Two folding stops hold a stone slab's lower edge while the saw's table tips it upright. Each stop is a steel bar 70 mm wide and 24.5 mm thick, with a round end, turning by hand on a bolt and reaching 290 mm from its axis. It needs a seat that stops it lying level, pointing inward, and again 10 degrees past upright, so that its own weight keeps it there. The seat stands between the table's front tube, which reaches 60 mm above and below the bolt's axis, and a cover plate that it must also carry at the right distance. The slab pushes the bar against that cover, not against the seat's edges. Slurry runs over it all; 120 are needed a year.

One L-shaped plate, 145 mm long and 120 mm high, does all three jobs: lower rest, upper rest and spacer. It is plasma-cut from 25 mm S235 and welded between tube and cover. Its thickness sets the gap: at a true 25 mm, the 24.5 mm bar has 0.5 mm of play. Ordinary rolled plate may be about 0.7 mm thin, and then the bar does not go in. So the plate is ordered to EN 10029 class C, which allows nothing under 25 mm. It may be about 2 mm over; the play is then 2.5 mm, and the slab can cock the bar by only 1.5 degrees.

The lower leg reaches from 60 mm below the axis up to 35 mm at its inner end, where the bar's lower edge rests when the bar lies level. From there its top edge falls 3 mm to the corner. The upright leg is about 14 mm wide at the top and 28 mm at the foot, and the bar rests against its top end when folded up, 10 degrees past upright. A 10 mm radius joins the two edges.

The other two sides stay open, which lets the bar swing through and slurry wash out. Only the bar's weight bears on the cut edges, so they need no machining, but they do need clearance. Edges that lie 35 mm from the axis all along touch the bar's round end all through its swing, and a plasma cut that stands 1 mm proud can jam it on its bolt. So the corner between the legs is set back 3 mm, which leaves the round end 2 mm of room at both edges. The bar still meets the legs' far ends at the right angles; a cut 1 mm proud there shifts its rest by less than 1 degree, which does no harm.

The part in CadQuery (millimetres):

```python
"""Slab stop seat. The slab stop lies on its lower leg and leans on the upright one."""

import math
import cadquery as cq

SLAB_STOP = (290, 70, 24.5)
SLAB_STOP_GAP = 25  # plate to EN 10029 class C, which is never thinner, so that the stop always goes in
SLAB_STOP_BOX = (-85, 60, 60)
SLAB_STOP_RANGE = 100  # past upright, so that its weight keeps it there
SLAB_STOP_SETBACK = 3  # of the corner between the legs, so that the stop's round end turns clear of both edges

(inner, outer, top), half, lean = SLAB_STOP_BOX, SLAB_STOP[1] / 2, math.radians(SLAB_STOP_RANGE - 90)
foot = half + SLAB_STOP_SETBACK
head, heel = ((reach + z * math.sin(lean)) / math.cos(lean) for reach, z in ((half, top), (foot, -foot)))

result = (
    cq.Workplane("XZ", origin=(0, SLAB_STOP_GAP / 2, 0))
    .polyline([(inner, -top), (outer, -top), (outer, top), (head, top), (heel, -foot), (inner, -half)])
    .close()
    .extrude(SLAB_STOP_GAP)
    .edges(cq.selectors.NearestToPointSelector((heel, 0, -foot)))
    .fillet(10)
)
```
